Three of the joints in our robot arm are stopped by a pin that springs up beside the motor shaft and catches this piece. It sits loose on the Ø35 shaft between two bronze discs of Ø52. They turn with the shaft and are pressed together with 270 to 540 N, so a catch at speed slips, at up to 4.5 N m.

The pin stands 34 mm from the axis and has a Ø13.6 head, 2.4 thick. At rest its top is 0.5 below this piece's lower face, and it rises 3.3 in all. From that face up it needs about 3.6 ms, while the shaft may turn at 3,750 rpm. A fixed block stands 31 mm from the axis.

It runs dry, and both faces must be flat and parallel. We need 3,000 a year.

The pin has to rise between two lugs, so time sets their number. At 3,750 rpm a turn takes 16 ms. With three lugs the pitch is 5.3 ms; lug and pin head together cover about 33°, or 1.5 ms, which leaves 3.9 against the 3.6 needed. Four lugs would leave 2.5, and the pin would be struck halfway up.

The lugs reach Ø60: 1 mm clear of the fixed block, and 2.8 mm over the pin's head. They are 7 wide with 1.4 mm fillets at the root. The pin's round head meets a lug at the corner of its tip and pushes at a slant, on a lever of 25.7 mm about the axis. While it slips, the pin bears 4.5 N m / 25.7 mm = 175 N. Of that, 160 N act across the lug, 5.8 mm out from its root, and bend it with at most about 41 MPa. The first blow, from the piece's own mass, is harder and has to be tested. The ring between the discs runs from Ø35.3, free on the shaft, to Ø48.

C45 gives the lugs a hard enough edge. The outline is laser cut and both faces are ground to 2.8 mm, which is as high as the pin's top rises.

CAD program (CadQuery, mm):

```python
"""Brake star large. Three lugs for the brake pin. It is clamped dry between two bronze discs, and slips when caught at speed, which spares pin and reducer.
The springs press with 540 N in the two larger joints and 270 in the smaller one. At a friction of 0.15 to 0.2 the joint holds, through its
reducer of 101 to 1, 340 to 455 and 170 to 230 N m. That is about the reducers' repeated peak, and under two thirds of their limit for an
emergency stop (840 and 370); the arm with 10 kg under its gripper asks 314 and 136"""

import math
import cadquery as cq

LUGS = 3
BRAKE_AT = 120

bearing = 35  # bore
root, tip, thick, lug = 48, 60, 2.8, 7  # root and tip diameter, thickness, width of a lug

lugs = (
    cq.Workplane("XY")
    .polarArray(root / 2, BRAKE_AT + 180 / LUGS, 360, LUGS)
    .rect(tip - root + 2, lug)
    .extrude(thick)
    .intersect(cq.Workplane("XY").circle(tip / 2).extrude(thick))
)
star = cq.Workplane("XY").circle(root / 2).extrude(thick).union(lugs)
star = (
    star.edges("|Z")
    .filter(lambda e: abs(math.hypot(e.Center().x, e.Center().y) - root / 2) < 0.01 and abs(e.Center().y) > 0.01)
    .fillet(thick / 2)
)
star = star.cut(cq.Workplane("XY").circle(bearing / 2 + 0.15).extrude(thick))

result = star
```
